Four fixed wheels carry a 750 g classroom robot, which steers by skidding its wheels sideways. This part gives them grip on smooth, dry floors.

Interfaces, measured from the wheel's axis and its middle plane:
- The rim's seat is 49.4 mm in diameter and 23 mm wide.
- A flange on each side is 52.4 mm in diameter and 1.5 mm wide, so the rim is 26 mm wide.
- The axle runs 32.5 mm above the floor.
- Gearbox bolt heads stand 0.8 mm inboard of the rim.

Loads: 1.8 N in use, 25 N when someone leans on the robot, and 0.078 N·m of drive torque at stall. It must go on by hand and stay on without glue. Production is 12,000 a year.

Natural rubber grips smooth floors and stretches over the flanges. The bore is 48.4 mm, so the tyre sits on its seat with 2% of stretch, and the flanges hold it sideways. Beyond them its sides widen to 26 mm, flush with the rim and clear of the bolt heads.

A solid ring would hardly yield under 1.8 N. The tyre is therefore a shell, about 2 mm thick at its thinnest, over a hollow 19 mm wide and up to 5.6 mm deep, open towards the rim. It saves rubber too. How far it sinks under 25 N has to be tested.

The outside diameter is 65 mm, which sets the axle height. The tread is crowned by 0.5 mm, so its middle touches first. Five grooves, 1.5 mm wide and 0.7 mm deep, and 26 slanted cross cuts on each side of the middle divide it into blocks. The tread is formed by four mould segments that draw outward, and the cured tyre is stripped off its mandrel.

The model, in build123d:

```python
"""Tyre. Its z runs along the wheel's axis from the inboard side, so the middle plane lies at z = 13."""

from build123d import *

TYRE_D, TYRE_W = 65, 26
SEAT_R = 24.7
FLANGE_R = 26.2
FLANGE_T = 1.5
TYRE_PRESS = 1  # the tyre is stretched 2% onto its seat
TYRE_CROWN, TYRE_SHOULDER = 0.5, 3
TYRE_WALL = 2
TREAD_BLOCKS, TREAD_GROOVES, TREAD_PITCH, TREAD_DEPTH, TREAD_GAP, TREAD_SKEW = 26, 5, 4.1, 0.7, 1.5, 8
SEAM_W, SEAM_H = 0.4, 0.25  # ridge round the tread's middle groove


def in_row(count, pitch):
    return [(k - (count - 1) / 2) * pitch for k in range(count)]


radius, edge, seat = TYRE_D / 2, TYRE_W / 2, SEAT_R - TYRE_PRESS / 2
shoulder, bead, roof = edge - TYRE_SHOULDER, edge - FLANGE_T - TYRE_WALL, radius - TREAD_DEPTH - TYRE_WALL
middle = Plane((0, 0, edge), (1, 0, 0), (0, -1, 0))

def tread(across):
    return radius - TYRE_CROWN * (across / shoulder) ** 2

with BuildPart() as sipes:
    for side in (-1, 1):
        with BuildSketch(middle.rotated((-side * TREAD_SKEW, 0, 0))):
            floor = [(tread(across) - TREAD_DEPTH + 0.1, side * across) for across in (0.4, shoulder / 2, shoulder)]
            with BuildLine():
                ThreePointArc(*floor)
                Polyline(floor[-1], (radius - TYRE_SHOULDER + 0.2, side * (edge + 0.5)), (radius + 1, side * (edge + 0.5)), (radius + 1, floor[0][1]), floor[0])
            make_face()
        extrude(amount=TREAD_GAP / 2, both=True)
with BuildPart() as tyre:
    with BuildSketch(middle):
        with BuildLine():
            ThreePointArc(*[(tread(across), across) for across in (-shoulder, 0, shoulder)])
            for side in (-1, 1):
                wall = tread(shoulder) - TYRE_SHOULDER + 0.3
                TangentArc((tread(shoulder), side * shoulder), (wall, side * edge), tangent=(-2 * TYRE_CROWN / shoulder, side))
                Polyline((wall, side * edge), (FLANGE_R + 0.4, side * edge), (FLANGE_R, side * (edge - FLANGE_T + 0.2)), (seat, side * (edge - FLANGE_T)))
            Line((seat, FLANGE_T - edge), (seat, edge - FLANGE_T))
        make_face()
        with Locations(*[(tread(across), across) for across in in_row(TREAD_GROOVES, TREAD_PITCH)]):
            Rectangle(2 * TREAD_DEPTH, TREAD_GAP, mode=Mode.SUBTRACT)
        with Locations((radius - TREAD_DEPTH, 0)):
            Rectangle(2 * SEAM_H, SEAM_W)
        with BuildSketch(mode=Mode.PRIVATE) as hollow:  # the tyre is a shell
            with BuildLine():
                ThreePointArc((roof - TYRE_CROWN, -bead), (roof, 0), (roof - TYRE_CROWN, bead))
                Polyline((roof - TYRE_CROWN, bead), (seat - 1, bead), (seat - 1, -bead), (roof - TYRE_CROWN, -bead))
            make_face()
            fillet(hollow.vertices().group_by(Axis.X)[-1], 1)
        add(hollow.sketch, mode=Mode.SUBTRACT)
    revolve(axis=Axis.Z)
    with PolarLocations(0, TREAD_BLOCKS, start_angle=180 / TREAD_BLOCKS):
        add(sipes.part, mode=Mode.SUBTRACT)

result = tyre.part
```
